The forearm of a prosthetic arm hangs on a flat steel hinge arm, whose end shows six screw heads at the elbow. We want a cover over that end, which a technician can take off to reach the screws; 100 a year.

From the hinge axis, x runs along the forearm and z upward. The arm's end has a radius of 12.7 mm and runs on as a bar from z −12 to 6. It is 5.3 mm thick. The elbow's ball turns 5.6 mm below the arm's outer face. The forearm's shell leaves an opening of 14.4 mm radius, with its edge at x 18. At full bend the socket's ring passes above z 0, beyond x 14, and comes up to 2.3 mm below the arm's outer face. The cover carries no load but knocks and sleeves, and is worn all day.

A cover with no load and a stepped outline suits sintered PA12, dyed black, with no tooling. It is a shallow cup, 1.5 mm thick over the arm's face and 1.2 mm round its end. The pocket has 0.1 mm of play all round, so the arm places it and double-sided tape holds it. Sintered PA12 strays by 0.2 to 0.3 mm, which can take up the 0.2 mm across the pocket; a cover that binds is scraped inside until it drops onto the arm. It peels off to reach the screws.

The outside follows the shell's opening: 14 mm radius at the hinge and a tail to x 17.7, which leaves gaps of 0.4 and 0.3 mm. The skirt goes 5.1 mm down the arm's edge and stops 0.5 mm short of the turning ball. Beyond x 14 the upper skirt is cut back to 1.9 mm below the arm's face, so the socket's ring passes with 0.4 mm to spare. The outer edge is rounded by 1 mm all round so that sleeves slide over it. At the tail's end a square edge would stand up to 0.7 mm above the shell, and the tape's thickness more, so a sleeve being pulled on could catch. A radius of 1 mm is more than that height with tape of 0.2 mm. It leaves the end 0.5 mm thick, where 1.2 mm would leave only 0.3 mm.

The model, in OpenSCAD:

```openscad
// Outer cheek cap. x and z start at the hinge axis; y runs outward along it from the middle of the elbow, so the arm's outer face is at y 37.3.

$fn = 96;

RING_R = 35;
ARM_Y0 = 32;
ARM_Y1 = 37.3;
ARM_Z0 = -12;
ARM_Z1 = 6;
ARM_R = 12.7;
CHEEK_R = 14;
CHEEK_X = 18;
CHEEK_Y = 38.8;

THICK = CHEEK_Y - ARM_Y0 - 0.2;
TAIL_Z0 = ARM_Z0 - 1.2;
TAIL_Z1 = ARM_Z1 + 1.8;
NECK_R = 3;  // between the round cheek and its tail
EDGE_R = 1;  // for sleeves; it leaves the tail's end 0.5 thick
STEP = 7.5;
eps = 0.01;

// For a profile in x and z; it is extruded toward -y.
module side_plane(y) {
    translate([0, y, 0]) rotate([90, 0, 0]) children();
}

// A convex plate with its outer edge rounded.
module rounded_plate() {
    hull()
        for (a = [0:STEP:90])
            translate([0, 0, EDGE_R * (1 - sin(a))])
                linear_extrude(THICK - EDGE_R * (1 - sin(a)))
                    offset(delta = -EDGE_R * (1 - cos(a))) children();
}

// Fills the corner between the round cheek and the tail's side at z.
module neck(z) {
    cz = z + sign(z) * NECK_R;
    cx = sqrt(pow(CHEEK_R + NECK_R, 2) - cz * cz);
    difference() {
        linear_extrude(THICK) polygon([[0, 0], [cx, 0], [cx, cz]]);
        translate([cx, cz, 0])
            rotate_extrude()
                polygon(concat(
                    [[0, -eps], [NECK_R + EDGE_R, -eps]],
                    [for (a = [90:-STEP:0])
                        [NECK_R + EDGE_R * (1 - cos(a)), EDGE_R * (1 - sin(a))]],
                    [[NECK_R, THICK + eps], [0, THICK + eps]]
                ));
    }
}

module cheek() {
    rounded_plate() circle(CHEEK_R);
    rounded_plate()
        translate([0, TAIL_Z0]) square([CHEEK_X - 0.3, TAIL_Z1 - TAIL_Z0]);
    neck(TAIL_Z0);
    neck(TAIL_Z1);
}

module pocket() {
    linear_extrude(8)
        offset(r = -5.4) offset(delta = 5.4) {
            circle(ARM_R + 0.1);
            translate([0, ARM_Z0 - 0.1]) square([20, ARM_Z1 - ARM_Z0 + 0.2]);
        }
}

difference() {
    side_plane(CHEEK_Y) cheek();
    side_plane(ARM_Y1) pocket();
    translate([CHEEK_R, 30, 0]) cube([20 - CHEEK_R, RING_R + 0.4 - 30, 10]);
}
```
